Needed: 150 spacers a year for the base of a desktop robot arm. The spacer joins two flat plates and carries the fixings of a motor that stands on the upper one.

- Datum: the arm's vertical axis, x to the rear, heights from the table.
- The plates' facing sides are at heights 4 and 24 mm. Both plates end at x = 180 and y = ±50.
- A round housing, 72 mm across, stands on the datum axis.
- M4 bolts pass at (172, ±42).
- M4 screws come from above at (114.4, ±23.6) and (161.6, ±23.6) for the motor, and at (90, −37) and (90, −23) for a belt tensioner. They must tighten without a spanner below.
- Twenty wires, up to 1.5 mm thick, run along y = 0 from the housing to the rear edge. A cable tie passes the upper plate at (174, ±4.5).
- The motor weighs 0.95 kg; its belt pulls with up to 64 N above preload.

Twenty millimetres of height over most of the base is a lot of plastic for a piece that is mainly squeezed. I print it in PETG and open it with three pairs of windows, leaving outer walls at least 4 mm thick. The material that stays is where the screws are: a 14 mm rib at x = 90, a 13 mm rib at x = 114 and a solid end from x = 155.

Hexagonal pockets, 3.5 mm deep in the top face, hold the M4 nuts. The upper plate covers them, so the screws tighten from above.

The wires lie in a duct 12 mm wide, open to the lower plate, with 4 mm walls beside the windows. Its roof slopes in at 45° from a height of 10 mm to a flat only 2 mm wide, so it prints upright without supports. Two 3.4 mm holes let the cable tie down into the duct.

The front is hollowed to a 36.3 mm radius, which leaves 0.3 mm round the housing.

The part in CadQuery (millimetres):

```python
"""Rear block."""

import math

import cadquery as cq

PLAY = 0.3  # round the housing, and on the width and depth of a nut's pocket
CLEAR = {2: 2.4, 2.5: 2.9, 3: 3.4, 4: 4.5}
NUT = {2: (4, 1.6), 3: (5.5, 2.4), 4: (7, 3.2), 10: (16, 5)}  # across flats, high
STEPPERS = {57: (56.4, 76, 47.14, 4, 38.1, 1.6, 8, 24), 42: (42, 40, 31, 3, 22, 2, 5, 24),
            28: (28, 30, 23, 2.5, 22, 2, 5, 20), 20: (20, 34, 16, 2, 15, 1.5, 4, 22)}
BASE_X, BASE_HALF, BASE_PLATE, BASE_GAP = (-70, 180), 50, 4, 20
DECK_UNDER = BASE_PLATE + BASE_GAP
CORNER_INSET = 8
CORNER_BOLTS = [(x, s * (BASE_HALF - CORNER_INSET)) for x in (BASE_X[0] + CORNER_INSET, BASE_X[1] - CORNER_INSET) for s in (-1, 1)]
HOUSING_D = 72
DUCT_HALF, DUCT_EAVES = 6, 10  # gabled wire duct between the plates
REAR_WINDOWS, REAR_WALL = [(44, 83), (97, 108), (121, 155)], 4  # from x to x, each side of the duct
RELIEF_TIE = [(174, -4.5), (174, 4.5)]  # holes for the tie that takes a pull on the leads
BASE_MOTOR = (138, 0)
TENSION_SCREWS = [(90, -37), (90, -23)]


def grid(centre, wide, high=None):
    return [(centre[0] + i * wide / 2, centre[1] + j * (high or wide) / 2) for i in (-1, 1) for j in (-1, 1)]


def level(z=BASE_PLATE):
    return cq.Workplane("XY", origin=(0, 0, z))


def holes(spots, d):
    return level().pushPoints(spots).circle(d / 2).extrude(BASE_GAP)


def nut_pocket(spot, screw):
    across, deep = NUT[screw][0] + PLAY, NUT[screw][1] + PLAY
    corner = across / 2 / math.cos(math.radians(30))
    angles = [math.radians(30 + 60 * i) for i in range(6)]
    outline = [(spot[0] + corner * math.cos(a), spot[1] + corner * math.sin(a)) for a in angles]
    return level(DECK_UNDER - deep).polyline(outline).close().extrude(deep)


def both_sides(half):
    """An outline from its half on the +x side."""
    return [*half, *[(-x, z) for x, z in half[::-1]]]


BASE_MOTOR_BOLTS = grid(BASE_MOTOR, STEPPERS[57][2])


def duct():
    section = both_sides([(DUCT_HALF, BASE_PLATE), (DUCT_HALF, DUCT_EAVES), (1, DUCT_EAVES + DUCT_HALF - 1)])
    return cq.Workplane("YZ").polyline(section).close().extrude(BASE_X[1])


half = [(BASE_X[1], BASE_HALF), (86, BASE_HALF), (68, 24), (20, 24)]
inside = [(x + REAR_WALL, y - REAR_WALL) for x, y in half]

spacer = (
    level()
    .polyline([*half, *[(x, -y) for x, y in half[::-1]]]).close()
    .extrude(BASE_GAP)
    .edges("|Z")
    .edges(cq.selectors.BoxSelector((60, -BASE_HALF - 1, 0), (90, BASE_HALF + 1, DECK_UNDER + 1)))
    .fillet(16)
    .edges("|Z and >X").fillet(1.5)
    .cut(level().circle(HOUSING_D / 2 + PLAY).extrude(BASE_GAP))
)

windows = level()
for start, end in REAR_WINDOWS:
    windows = windows.moveTo((start + end) / 2, 0).rect(end - start, 2 * BASE_HALF)
windows = (
    windows.extrude(BASE_GAP)
    .intersect(level().polyline([*inside, *[(x, -y) for x, y in inside[::-1]]]).close().extrude(BASE_GAP))
    .cut(level().rect(2 * BASE_X[1], 2 * (DUCT_HALF + REAR_WALL)).extrude(BASE_GAP))
)

spacer = (
    spacer.cut(windows)
    .cut(duct())
    .cut(holes(CORNER_BOLTS[2:] + BASE_MOTOR_BOLTS + TENSION_SCREWS, CLEAR[4]))
    .cut(holes(RELIEF_TIE, CLEAR[3]))
)
for spot in BASE_MOTOR_BOLTS + TENSION_SCREWS:
    spacer = spacer.cut(nut_pocket(spot, 4))

result = spacer
```
